A soft vacuum cup is injection moulded round a rigid core, which passes the load to a screwed-in port fitting. Design the core. Depths are from its top face.

1. The mould shuts on both end faces, 19 mm apart, and round a 25 mm rim at the top.
2. The cup is 35 mm across from depth 0.3 to 11, then at least 42.7 mm from depth 14 to 19. Leave at least 1.8 mm of soft cover.
3. The fitting has a 17.95 mm pilot to depth 3.2, then a male G3/8 thread from 5.3 to 16.1. Its hexagon, 22 mm across flats, seats on the top face.
4. An 18 × 1.5 mm O-ring seals that joint.
5. The fitting is tightened to 10 N m. Hold the core from below, through a 15.8 mm opening.
6. An 11 mm filter disc passes through from below.
7. Loads at depth 22.6: 436 N pull, 573 N sideways.

Yearly need: 10,000.

The core must grip soft material outside and hold a sealed, screwed joint inside. I turn it from 6061-T6 bar, since the thread and seal seat have to be cut in any case.

A 38 mm flange, 5 mm thick, takes the pull. Its upper face has 444 mm² after the holes, so 436 N presses the elastomer with about 1 MPa even if the bond fails. Six 2.5 mm holes and two grooves 0.75 mm deep let the elastomer key in.

The O-ring seat is 21.7 mm across and 1.2 mm deep, which squeezes the ring by 20 per cent. An 18 mm bore takes the pilot. The thread runs to depth 14.3 and engages 9 mm, with a 17 mm relief below it. The bore's floor at 16.4 clears the stub by 0.3 mm.

The remaining 2.6 mm of floor has a hexagon socket, 12.1 mm across flats. It takes a 12 mm key for tightening and lets the filter through.

CAD program (CadQuery, mm):

```python
"""Neck insert. Carries the load from the elastomer to the fitting; it seats the O-ring in its rim, and has a key socket through its floor."""

import math

import cadquery as cq

STUB_D = 16.66  # G3/8, ISO 228-1
RELIEF_WIDTH = 2.1
PILOT_BORE = 18  # H8, in the insert
EDGE_BREAK = 0.3
ROOT_ROUND = 0.4
GLAND_D = 21.7
GLAND_DEPTH = 1.2
RIM_D = 25  # h8: the mould shuts on it
RIM_LENGTH = 3
BARREL_D = 29
KEY_GROOVE_DEPTHS = (5, 9)
KEY_GROOVE_WIDTH = 2
KEY_GROOVE_D = 27.5
FLANGE_D = 38
FLANGE_THICKNESS = 5
INSERT_LENGTH = 19  # +0.05/-0, so that the shut mould pinches it
ANCHOR_HOLES = 6
ANCHOR_D = 2.5
ANCHOR_PCD = 33.5
SOCKET_DEPTH = 16.4
SOCKET_RELIEF_D = 17
SOCKET_THREAD_DEPTH = SOCKET_DEPTH - RELIEF_WIDTH
PILOT_BORE_DEPTH = 3.5
KEY_FLATS = 12.1  # socket for a 12 mm hexagon key, ISO 2936: it holds the insert while the fitting is tightened
KEY_BORE = 12.3


def make_insert_blank():
    """The insert's outside, which the elastomer flows round: rim, grooved barrel and drilled flange."""
    flange_top = FLANGE_THICKNESS - INSERT_LENGTH
    blank = (
        cq.Workplane("XZ")
        .moveTo(0, 0)
        .lineTo(0, -INSERT_LENGTH)
        .lineTo(FLANGE_D / 2 - EDGE_BREAK, -INSERT_LENGTH)
        .lineTo(FLANGE_D / 2, EDGE_BREAK - INSERT_LENGTH)
        .lineTo(FLANGE_D / 2, flange_top - EDGE_BREAK)
        .lineTo(FLANGE_D / 2 - EDGE_BREAK, flange_top)
        .lineTo(BARREL_D / 2 + ROOT_ROUND, flange_top)
        .tangentArcPoint((BARREL_D / 2, flange_top + ROOT_ROUND), relative=False)
        .lineTo(BARREL_D / 2, -RIM_LENGTH - EDGE_BREAK)
        .lineTo(BARREL_D / 2 - EDGE_BREAK, -RIM_LENGTH)
        .lineTo(RIM_D / 2 + ROOT_ROUND, -RIM_LENGTH)
        .tangentArcPoint((RIM_D / 2, ROOT_ROUND - RIM_LENGTH), relative=False)
        .lineTo(RIM_D / 2, 0)
        .close()
        .revolve(360, (0, 0), (0, 1))
    )
    for depth in KEY_GROOVE_DEPTHS:
        groove = (
            cq.Workplane("XY", origin=(0, 0, -depth))
            .circle(FLANGE_D / 2)
            .circle(KEY_GROOVE_D / 2)
            .extrude(-KEY_GROOVE_WIDTH)
        )
        blank = blank.cut(groove)
    return (
        blank.copyWorkplane(cq.Workplane("XY", origin=(0, 0, flange_top)))
        .polarArray(ANCHOR_PCD / 2, 0, 360, ANCHOR_HOLES)
        .hole(ANCHOR_D)
    )


thread_start = PILOT_BORE_DEPTH + (PILOT_BORE - STUB_D) / 2
bore = (
    cq.Workplane("XZ")
    .moveTo(0, 0)
    .lineTo(0, -INSERT_LENGTH)
    .lineTo(KEY_BORE / 2 + EDGE_BREAK, -INSERT_LENGTH)
    .lineTo(KEY_BORE / 2, EDGE_BREAK - INSERT_LENGTH)
    .lineTo(KEY_BORE / 2, -SOCKET_DEPTH)
    .lineTo(SOCKET_RELIEF_D / 2, -SOCKET_DEPTH)
    .lineTo(SOCKET_RELIEF_D / 2, -SOCKET_THREAD_DEPTH)
    .lineTo(STUB_D / 2, -SOCKET_THREAD_DEPTH)
    .lineTo(STUB_D / 2, -thread_start)
    .lineTo(PILOT_BORE / 2, -PILOT_BORE_DEPTH)
    .lineTo(PILOT_BORE / 2, -GLAND_DEPTH - EDGE_BREAK)
    .lineTo(PILOT_BORE / 2 + EDGE_BREAK, -GLAND_DEPTH)
    .lineTo(GLAND_D / 2 - ROOT_ROUND, -GLAND_DEPTH)
    .tangentArcPoint((GLAND_D / 2, ROOT_ROUND - GLAND_DEPTH), relative=False)
    .lineTo(GLAND_D / 2, 0)
    .close()
    .revolve(360, (0, 0), (0, 1))
)
key_socket = (
    cq.Workplane("XY", origin=(0, 0, -INSERT_LENGTH))
    .polygon(6, KEY_FLATS / math.cos(math.pi / 6))
    .extrude(INSERT_LENGTH - SOCKET_DEPTH)
)

result = make_insert_blank().cut(bore).cut(key_socket)
```
